Hides the pivot screw on the outside of a fan's leg. Datum: the inner face of a round plastic flange, 32.4 mm across and 2.5 mm thick; outward is positive.

- The flange turns with the fan's head, and the cap must turn with it.
- On the flange sits a screw head, 12 mm across, reaching 7.1 mm.
- The leg's outer face is at 10.8 mm, with an opening 36.6 mm across. The cap must not rub in it, and should look flush.
- Inward of the flange there is free room for 10 mm outside a 19 mm spring.
- It goes on by a push, stays on in use, and comes off with a thin blade for service.
- Needed: 200,000 a year, two on each fan.

The flange's rim is the only thing to hold on to, so the cap snaps over it. Its skirt is 35 mm across, which leaves 0.8 mm all round in the opening. Slits divide it into six hooks. Each has a barb that catches 0.45 mm behind the flange, with a slanted lead-in for the push and a 45° back so that a blade in a slit can prise it off.

The hooks are about 1.2 mm thick and bend over nearly 10 mm. Taken as flat springs, they strain by 1.5 × 1.2 × 0.45 / 9.75² = 0.9 %, which polypropylene bears easily.

An inner ring rests on the flange outside the screw head, so a push on the cap does not load the hooks. The crown is slightly domed and stands 0.8 mm proud of the leg.

It is injection moulded. The cavity forms the outside and leaves first; the hooks can then spring outward as the cap is stripped off its core, so no slides are needed.

The model, in CadQuery:

```python
"""Pivot cap."""

from math import radians, tan
import cadquery as cq

DRAFT = 0.6
LEG_OUT = 297.5
CAP_R = 17.5
CAP_CROWN_R = 200
BUSH_FLANGE_R = 16.2
BUSH_FLANGE_T = 2.5
CAP_HOOKS = 6
CAP_SKIRT = 2.6
WASHER_SEAT = 268.2
WASHER_T = 2.5
SPRING_FITTED = 16
SPRING_SEAT = WASHER_SEAT + WASHER_T
FLANGE_AT = SPRING_SEAT + SPRING_FITTED
CAP_UNDER = LEG_OUT - FLANGE_AT - 1.8


def slope(height, angle=DRAFT):
    return height * tan(radians(angle))


def turned(*corners):
    """A solid of revolution about Z through (r, z) corners."""
    return cq.Workplane("XZ").polyline(corners).close().revolve(360, (0, 0, 0), (0, 1, 0))


def hoop(r, width, z0, z1):
    """A ring rib, of that width at its root z0 and thinner at its tip z1."""
    tip = width / 2 - slope(abs(z1 - z0))
    return turned((r - width / 2, z0), (r + width / 2, z0), (r + tip, z1), (r - tip, z1))


def cap_blank(top):
    return turned((0, -CAP_SKIRT), (CAP_R, -CAP_SKIRT), (CAP_R - slope(top + CAP_SKIRT), top), (0, top))


face, bore, barb = LEG_OUT - FLANGE_AT, BUSH_FLANGE_R + 0.1, 0.55
crown = cq.Workplane("XY", origin=(0, 0, face + 0.8 - CAP_CROWN_R)).sphere(CAP_CROWN_R)
cap = cap_blank(face + 2).intersect(crown)
cap = cap.faces("%SPHERE").edges("<Z").fillet(0.6)

# The skirt snaps over the bush's flange and a ring bears on it; the barbs let go at 45 degrees, and a blade prises in any slit
cap = cap.cut(
    turned(
        (0, -CAP_SKIRT),
        (bore + 0.15, -CAP_SKIRT),
        (bore - barb, -barb - 0.4),
        (bore - barb, -barb),
        (bore, 0),
        (bore - 0.1, CAP_UNDER),
        (0, CAP_UNDER),
    )
)
cap = cap.union(hoop(9.5, 1.4, face - 1, BUSH_FLANGE_T))

slit_height = CAP_UNDER + CAP_SKIRT + 1
grow = 2 * slope(slit_height)
slits = (
    cq.Workplane("XY", origin=(0, 0, -CAP_SKIRT - 1))
    .polarArray(bore, 0, 360, CAP_HOOKS)
    .rect(6 + grow, 9 + grow)
    .extrude(slit_height, taper=DRAFT)
)
cap = cap.cut(slits)

result = cap
```
